On top of a servo motor, three phase leads and an earth lead must turn sideways into a power socket. Design the enclosure.

Datum: the motor's flat top and the centre of four M4 threads on a 73 mm square.
- The phase leads come up through a 32 x 22 mm window, centred 15 mm to the rear. The earth lead starts at a lug on the motor's top, under an M4 screw 28 mm toward the socket and 12 mm to the front, whose head stands 5 mm up.
- The socket is a separate metal barrel that faces sideways, its axis 25.5 mm up. Its tail is 37.08 mm across and 9.5 mm long, with a 3.5 mm knurl next to the collar and an O-ring 4 to 6 mm from it. Its 41.5 mm collar must stop 44.5 mm from the centre. The tail is pressed in and earths the enclosure.
- Contacts are pushed in from inside, through the open underside.
- A flat gasket, 2 mm thick when free and 1.5 mm in use, seals the joint.

It may be 65 mm high and 100 mm square. IP65, with spray and knocks from cables. 5,000 a year.

Leads need room to loop, so the hood is a half-round tunnel of 24.5 mm radius on an 84 mm square base, 50 mm high overall. It is die cast in A380, with a wall of 3.5 mm round the tunnel. The die needs one slide, for the side with the socket.

A short nozzle stands out toward the socket. It is faced at 44.5 mm for the collar and bored to 37 mm, so the knurl, 0.08 mm larger, bites into bare metal, which holds the barrel and earths the hood. The bore runs through about 8 mm of metal, which takes the knurl and the O-ring; the last 1.5 mm or so of the tail stands free inside the hood.

The underside is open nearly to the rim, so contacts go in by hand. Its opening steps inward round the four screws. They stay outside the gasket and need no seals of their own. The gasket lies in a rebate 1.5 mm deep, and the rim outside it rests on the motor. The M4 heads are sunk flush in the 10 mm base.

The part in build123d (millimetres):

```python
"""Power hood."""

import math
from functools import cache
from build123d import *

GASKET, GASKET_GAP = 2, 1.5  # self-adhesive flat gaskets, free and squeezed against metal stops
STOCK = 0.5
CLEARANCE = {2.5: 2.9, 4: 4.5, 5: 5.5, 6: 6.6}
HEAD_SINK_D, HEAD_SINK = 8, 4  # counterbore for an M4 cap screw
HOOD_BASE = 84
HOOD_SCREWS = 73
HOOD_BASE_H, HOOD_AXIS = 10, 25.5
HOOD_R, HOOD_BLEND, HOOD_CORNER, HOOD_EDGE, HOOD_DRAFT = 24.5, 3, 2, 1, 1.2
HOOD_WALL, HOOD_RIM, HOOD_BOSS_R, HOOD_GASKET_W = 3.5, 5, 6.7, 2.8
BARREL_X, NOZZLE_D, BARREL_BORE, BORE_END_X = 44.5, 44, 37, 34
BASE = (Align.CENTER, Align.CENTER, Align.MIN)


def slope(degrees):
    return math.tan(math.radians(degrees))


def polar(radius, degrees):
    return radius * math.cos(math.radians(degrees)), radius * math.sin(math.radians(degrees))


def outline(points, plane=Plane.XY):
    """A closed outline; a third number rounds that corner."""
    with BuildSketch() as flat:
        with BuildLine():
            Polyline([p[:2] for p in points], close=True)
        make_face()
        for x, y, radius in [p for p in points if len(p) > 2]:
            fillet(flat.vertices().sort_by_distance((x, y, 0))[0], radius)
    return plane * flat.sketch


def section(points):
    """Half a section (r, z), to be revolved about z."""
    return outline(points, Plane.XZ)


def peg(top_d, height, draft):
    """A drafted boss or core pin that stands on the origin."""
    with BuildPart() as boss:
        Cone(top_d / 2 + height * slope(draft), top_d / 2, height, align=BASE)
    return boss.part


def screw_core(top, sunk, sealed=False):
    """The core pins for an M4 cap screw whose head is flush at height top. They meet at z = 0, or at the screw's seat if sealed is set, which this hood does not need."""
    hole, sink, floor, draft = CLEARANCE[4] / 2, HEAD_SINK_D / 2, top - sunk, slope(4)
    meet = floor if sealed else 0
    shank = [(hole + abs(z - meet) * draft, z) for z in sorted({-GASKET, meet, floor})]
    with BuildPart() as pin:
        revolve(section([(0, -GASKET), *shank, (sink - sunk * draft, floor), (sink, top), (0, top)]), Axis.Z)
    return pin.part


def hood_section(radius, shelf, width, blend):
    """A half-round tunnel on a shelf, across x."""
    y, z = polar(radius, HOOD_DRAFT)
    foot = y + (HOOD_AXIS + z - shelf) * slope(HOOD_DRAFT)
    with BuildSketch() as flat:
        with BuildLine():
            Polyline((y, HOOD_AXIS + z), (foot, shelf), (width, shelf), (width, 0), (-width, 0), (-width, shelf), (-foot, shelf), (-y, HOOD_AXIS + z))
            ThreePointArc((-y, HOOD_AXIS + z), (0, HOOD_AXIS + radius), (y, HOOD_AXIS + z))
        make_face()
        fillet([v for v in flat.vertices() if abs(abs(v.X) - foot) < 0.01], blend)
    return Plane.YZ * flat.sketch


def hood_window(inset=0):
    """The opening in the hood's underside, moved inward by inset: it steps in round the four screws."""
    rim, boss = HOOD_BASE / 2 - HOOD_RIM - inset, HOOD_SCREWS / 2 - HOOD_BOSS_R - inset
    corner = [(rim, boss, 1.5 - min(inset, 0) / 2), (boss, boss, 4.5 + min(inset, 0) / 2), (boss, rim, 1.5 - min(inset, 0) / 2)]
    return [(x * c - y * s, x * s + y * c, r) for c, s in ((1, 0), (0, 1), (-1, 0), (0, -1)) for x, y, r in corner]


@cache
def hood_room():
    height = HOOD_AXIS + HOOD_R
    with BuildPart() as room:
        extrude(hood_section(HOOD_R - HOOD_WALL, HOOD_BASE_H - HOOD_WALL, HOOD_BASE, 2), HOOD_BASE, both=True)
        loft([outline(hood_window()), outline(hood_window(height * slope(1.4)), Plane.XY.offset(height))], mode=Mode.INTERSECT)
        # the gasket's rebate: the rim outside it bears on the housing
        rebate = HOOD_GASKET_W + 0.2
        loft([outline(hood_window(-rebate - GASKET_GAP * slope(4))), outline(hood_window(-rebate), Plane.XY.offset(GASKET_GAP))])
    return room.part


def on_barrel_axis(x):
    return Plane((x, 0, HOOD_AXIS), z_dir=(1, 0, 0))


@cache
def hood_skin():
    with BuildPart() as skin:
        with BuildSketch():
            RectangleRounded(HOOD_BASE, HOOD_BASE, HOOD_CORNER + 1)
        extrude(amount=HOOD_AXIS + HOOD_R + 1, taper=HOOD_DRAFT)
        extrude(hood_section(HOOD_R, HOOD_BASE_H, HOOD_BASE, HOOD_BLEND), HOOD_BASE, both=True, mode=Mode.INTERSECT)
        fillet([e for e in skin.edges() if e.bounding_box().min.Z > HOOD_BASE_H - 0.01 and not (e.length > HOOD_BASE - 4 and abs(e.center().Y) < HOOD_R + 2 * HOOD_BLEND and e.bounding_box().size.Y < 0.01)], HOOD_EDGE)
        with Locations(on_barrel_axis(HOOD_BASE / 2 - 2)):
            add(peg(NOZZLE_D - 1, BARREL_X + STOCK + 2 - HOOD_BASE / 2, 6))
        with GridLocations(HOOD_SCREWS, HOOD_SCREWS, 2, 2):
            add(screw_core(HOOD_BASE_H, HEAD_SINK), mode=Mode.SUBTRACT)
    return skin.part


with BuildPart() as hood:
    add(hood_skin())
    add(hood_room(), mode=Mode.SUBTRACT)
    split(bisect_by=on_barrel_axis(BARREL_X), keep=Keep.BOTTOM)
    with Locations(on_barrel_axis(BARREL_X)):
        CounterSinkHole(BARREL_BORE / 2, BARREL_BORE / 2 + 0.5, BARREL_X - BORE_END_X, 90)

result = hood.part
```
